This piece joins the fixed electrode of a spot welding gun to its aluminium arm. Zero is where the electrode line crosses the axis of an upright copper tube, 32 mm outside and 12 mm inside, whose top is at z = 119. The tube must be gripped firmly, yet turn for alignment.

The arm ends in a tongue 32 mm thick, from x = −17 to 72, with its lower edge at z = 161. It has 11 mm holes at x = 0 and 55, z = 175 and 217, and 8 mm dowel holes at the same x, z = 196. Water arrives and leaves through G1/8 fittings facing up at x = 27, y = ±35, z = 230. It must reach a 5 mm tube inside the copper one and return around it; a ring 14 mm across and 7 long parts the two flows. The tip pushes with 5.9 kN along +x at z = 0, and the weld current of 16 kA passes through. Panels pass left of x = −40. Yearly need: 200.

Clamping, carrying current and distributing water all fall to one block, so I mill it from C360 brass, which cuts and taps cleanly and conducts well enough over this short path. At 200 a year a casting would still need every bore machined.

A fork with a 32.1 mm gap straddles the tongue. M10 threads in one 14 mm cheek and clear holes in the other draw it tight, and two 8 mm dowels fix its position.

Below, a 32.05 mm bore takes 54 mm of tube. A 2 mm saw slit, closed by two M6 screws, opens the bore's lower 40 mm only. The top 14 mm stays round for the O-ring above the tube.

Ribs out to y = ±48 hold the upright water holes outside the tongue. Cross holes lead in beneath the fork at two heights, z = 148 for supply and 135 for return, with the parting ring between them. All are straight drillings, closed by M8 × 1 plugs.

The part in CadQuery (millimetres):

```python
"""Fixed clamp, the same way up as in the brief, whose zero lies here at x = 812, z = 95."""

import cadquery as cq

NEAR, FAR = -1, 1
LEAD_IN = 1  # chamfer at the fork's mouth
TONGUE_HALF = 16
RIB_X, RIB_W, RIB_OUT, RIB_EDGE, RIB_PORT_Y = 839, 22, 48, 5, 35
CLAMP_X, CLAMP_Z, CLAMP_HALF = (790, 886), (222, 325), 30
CLAMP_FOOT, NECK_X, NECK_HALF, EAR_HALF, FORK_FLOOR = 160, 832, 22, 11, 252
FORK_HALF = TONGUE_HALF + 0.05
EAR_OUTLINE = [(853, CLAMP_FOOT, 8), (855, 202, 8), (874, CLAMP_Z[0], 6)]
CLAMP_SCREWS = [(x, z) for x in (812, 867) for z in (270, 312)]
CLAMP_DOWELS = [(x, 291) for x in (812, 867)]
EAR_SCREWS, EAR_JACK = [(842, 170), (842, 192)], (842, 181)
SLIT_W, SLIT_SAW_D, SLIT_SAW_AT = 2, 125, (866, 150)
ELBOW_X = 812
ELBOW_D = 32
ELBOW_TOP = 214
CHAMBER_D = 16
SEAT_D = 14
SEAT_L = 7
CLAMP_SUPPLY_Z, CLAMP_RETURN_Z = 243, 230
CLAMP_SEAT_Z = (CLAMP_SUPPLY_Z + CLAMP_RETURN_Z - SEAT_L) / 2
M6 = 6
M10 = 10
M8F = (8, 7)
G1_8 = (9.73, 8.8)


def chamber(seat, depth):
    """A water chamber. It is wide as far as its tube seat, which so is pressed over its own length only."""
    return [(CHAMBER_D - 0.5, seat), (SEAT_D - 0.5, depth), (SEAT_D, seat + SEAT_L)]


def tapped(thread, depth, core):
    d, tap_drill = thread
    return [(tap_drill, core), (d, depth)]


def drill(body, hole, way, spots):
    """Cuts a hole, given as (diameter, depth) stages, into the body at each spot, along way."""
    for spot in spots:
        for d, depth in hole:
            body = body.cut(cq.Workplane(cq.Plane(origin=spot, normal=way)).circle(d / 2).extrude(depth))
    return body


def at_y(y, points):
    return [(x, y, z) for x, z in points]


def side_view(points, half):
    """A plate of (x, z, radius) corners, reaching half to either side of y = 0."""
    plate = cq.Workplane("XZ", origin=(0, half, 0)).polyline([p[:2] for p in points]).close().extrude(2 * half)
    for x, z, *radius in points:
        if radius:
            plate = plate.edges(cq.selectors.NearestToPointSelector((x, 0, z))).fillet(radius[0])
    return plate


(left, right), (low, top) = CLAMP_X, CLAMP_Z
shoulder = [(right, low, 4), (right, top, 8), (left, top, 3)]
cheek = CLAMP_HALF - TONGUE_HALF

clamp = side_view([(left, low), *shoulder], CLAMP_HALF)
clamp = clamp.union(side_view([(left, CLAMP_FOOT, 3), (NECK_X, CLAMP_FOOT), (NECK_X, low, 5.5), *shoulder], NECK_HALF))
clamp = clamp.union(side_view([(left, CLAMP_FOOT, 3), *EAR_OUTLINE, *shoulder], EAR_HALF))

# ribs for the water ways
ribs = (
    cq.Workplane("XY", origin=(RIB_X, 0, low))
    .rect(RIB_W, 2 * RIB_OUT)
    .extrude(top - low)
    .edges("|Z")
    .chamfer(RIB_EDGE)
)
clamp = clamp.union(ribs)

# The room between the fork's cheeks, with a lead-in at its mouth.
fork_gap = (
    cq.Workplane("YZ", origin=(left, 0, 0))
    .polyline([
        (FORK_HALF, FORK_FLOOR),
        (FORK_HALF, top - LEAD_IN),
        (FORK_HALF + LEAD_IN, top),
        (-FORK_HALF - LEAD_IN, top),
        (-FORK_HALF, top - LEAD_IN),
        (-FORK_HALF, FORK_FLOOR),
    ])
    .close()
    .extrude(right - left)
)
clamp = clamp.cut(fork_gap)

slit = (
    cq.Workplane("XZ", origin=(SLIT_SAW_AT[0], SLIT_W / 2, SLIT_SAW_AT[1]))
    .circle(SLIT_SAW_D / 2)
    .extrude(SLIT_W)
)
clamp = clamp.cut(slit)

bore = ELBOW_TOP - CLAMP_FOOT
elbow_hole = [(ELBOW_D + 0.05, bore), (24, bore + 1.5)]
elbow_hole += chamber(CLAMP_SEAT_Z - CLAMP_FOOT, CLAMP_SUPPLY_Z + 4 - CLAMP_FOOT)
clamp = drill(clamp, elbow_hole, (0, 0, 1), [(ELBOW_X, 0, CLAMP_FOOT)])

for s, z in ((NEAR, CLAMP_SUPPLY_Z), (FAR, CLAMP_RETURN_Z)):  # down the rib, across to the middle, along to the chamber
    clamp = drill(clamp, tapped(G1_8, 9, top - z + 2), (0, 0, -1), [(RIB_X, s * RIB_PORT_Y, top)])
    clamp = drill(clamp, tapped(M8F, 10, RIB_OUT + 2), (0, -s, 0), [(RIB_X, s * RIB_OUT, z)])
    clamp = drill(clamp, tapped(M8F, 10, right - ELBOW_X - 3), (-1, 0, 0), [(right, 0, z)])

clamp = drill(clamp, [(M10, cheek)], (0, 1, 0), at_y(-CLAMP_HALF, CLAMP_SCREWS))
clamp = drill(clamp, [(11, cheek)], (0, -1, 0), at_y(CLAMP_HALF, CLAMP_SCREWS))
clamp = drill(clamp, [(8, 2 * CLAMP_HALF)], (0, 1, 0), at_y(-CLAMP_HALF, CLAMP_DOWELS))
clamp = drill(clamp, [(M6, EAR_HALF - SLIT_W / 2)], (0, 1, 0), at_y(-EAR_HALF, EAR_SCREWS))
clamp = drill(clamp, [(6, 2 * EAR_HALF)], (0, 1, 0), at_y(-EAR_HALF, [EAR_JACK]))
clamp = drill(clamp, [(6.6, EAR_HALF - SLIT_W / 2)], (0, -1, 0), at_y(EAR_HALF, EAR_SCREWS))

result = clamp
```
